Crew in gloves set the beam of a stage light with a knob on either side of the head. Both sit on one cross shaft, so we need 6,000 a year of a single design.

The shaft's ends are 7.6 mm across, knurled for 13 mm, with a flat 3 mm from the axis. Measured inward from the shaft's end, the lamp's side wall is at 22 mm. From 15 mm above the axis, the lamp's round body bulges out past this wall: it is at 13.3 mm where it is 25 mm above the axis, and at 9.5 mm where it is 30 mm above. The knob must not rub on either. Elsewhere around the axis there is room for a radius of 30 mm, and outward for 18 mm beyond the shaft's end.

Normal turning takes about 0.5 Nm, but at the end stops somebody will put 3 Nm on it. It must not pull off, and it is fitted from outside, with no screw to lose overhead. Air up to 40 °C.

Three newton-metres through a glove is too much for a smooth round knob. I put a wing, 44 mm long and 15 mm wide, on a 50 mm disc, so that the fingers push on flats. The knob stands 20 mm high from the disc's back, and the hub reaches 1 mm behind that.

It is moulded in glass-filled nylon, PA6-GF30, hollow behind with 2.5 mm walls, and a 13 mm hub in the middle.

The hub's bore is D-shaped, so the shaft's flat carries the torque, helped by the knurl. Whether the nylon bears 3 Nm there for years is to be tested. The first part of the bore is a loose guide. The next 6 mm is 7.53 mm across, 0.07 less than the knurl, which bites in and resists pulling off. No screw is needed.

A floor in the bore, 12 mm from the knob's back, stops the shaft's end. Every knob therefore goes on to the same depth, with the disc 10 mm clear of the lamp's side wall and the hub 9. Above the axis, the disc's rim clears the lamp's round body by only 1 mm, so the disc can't be made any larger.

The part in FreeCAD (millimetres):

```python
"""Focus knob. z = 0 is the disc's back, 12 mm inward from the shaft's end; z runs outward."""

from math import radians, tan

import FreeCAD as App
import Part
from FreeCAD import Vector

wall = 2.5
shaft_len = 190
shaft_flat = 3
wing_x = 83
wing_d = 50
knurl_d = 7.6


def prism(points, direction):
    """A closed polygon, extruded along direction."""
    return Part.Face(Part.makePolygon(points + points[:1])).extrude(direction)


def post(d, z0, z1, taper=0.0):
    """A round post, d across at z0, that narrows toward z1."""
    height = abs(z1 - z0)
    base = Vector(0, 0, z0)
    axis = Vector(0, 0, z1 - z0)
    if taper == 0:
        return Part.makeCylinder(d / 2, height, base, axis)
    return Part.makeCone(d / 2, d / 2 - height * tan(radians(taper)), height, base, axis)


def d_bore(d, flat, z0, z1, taper=0.0):
    flat_end = flat - (z1 - z0) * tan(radians(taper))
    slab = prism(
        [Vector(-d, -d, z0), Vector(-d, flat, z0), Vector(-d, flat_end, z1), Vector(-d, -d, z1)],
        Vector(2 * d, 0, 0),
    )
    return post(d, z0, z1, taper).common(slab)


def fillet_top(shape, z, radius):
    """Round the edges that lie at height z."""
    edges = [e for e in shape.Edges if abs(e.CenterOfMass.z - z) < 1e-4]
    return shape.makeFillet(radius, edges)


def tapered_wing(length, width, radius, z0, height, taper):
    """A length x width bar grown by radius, with round corners, that narrows upward."""
    x, y, z1 = length / 2, width / 2, z0 + height
    top_radius = radius - height * tan(radians(taper))
    x0, x1 = x + radius, x + top_radius
    y0, y1 = y + radius, y + top_radius

    along = prism(
        [Vector(-x, -y0, z0), Vector(-x, y0, z0), Vector(-x, y1, z1), Vector(-x, -y1, z1)],
        Vector(length, 0, 0),
    )
    across = prism(
        [Vector(-x0, -y, z0), Vector(x0, -y, z0), Vector(x1, -y, z1), Vector(-x1, -y, z1)],
        Vector(0, width, 0),
    )
    quarter = Part.makeCone(radius, top_radius, height, Vector(0, 0, 0), Vector(0, 0, 1), 90)
    corners = [
        quarter.rotated(Vector(0, 0, 0), Vector(0, 0, 1), angle).translated(Vector(cx, cy, z0))
        for cx, cy, angle in ((x, y, 0), (-x, y, 90), (-x, -y, 180), (x, -y, 270))
    ]
    return along.fuse([across] + corners).removeSplitter()


def wing_body(inset=0.0):
    body = fillet_top(post(wing_d - 2 * inset, 0, 7 - inset, 3), 7 - inset, 3 - inset)
    wing = tapered_wing(wing_d - 18, 3, 6 - inset, 1, 19 - inset, 2)
    return fillet_top(body.fuse(wing).removeSplitter(), 20 - inset, 3 - inset)


seat = (knurl_d - 0.07, shaft_flat)
floor = shaft_len / 2 - wing_x  # the shaft's end bottoms here

knob = wing_body().cut(wing_body(wall))
knob = knob.fuse(post(13, 18, -1, 0.6)).removeSplitter()
knob = knob.cut(d_bore(knurl_d + 0.2, shaft_flat + 0.12, -1, 6, 0.55))
knob = knob.cut(d_bore(*seat, 6, floor))
knob = knob.cut(post(5, floor, 17.5, 0.55))

result = knob.removeSplitter()
Part.show(result)
```
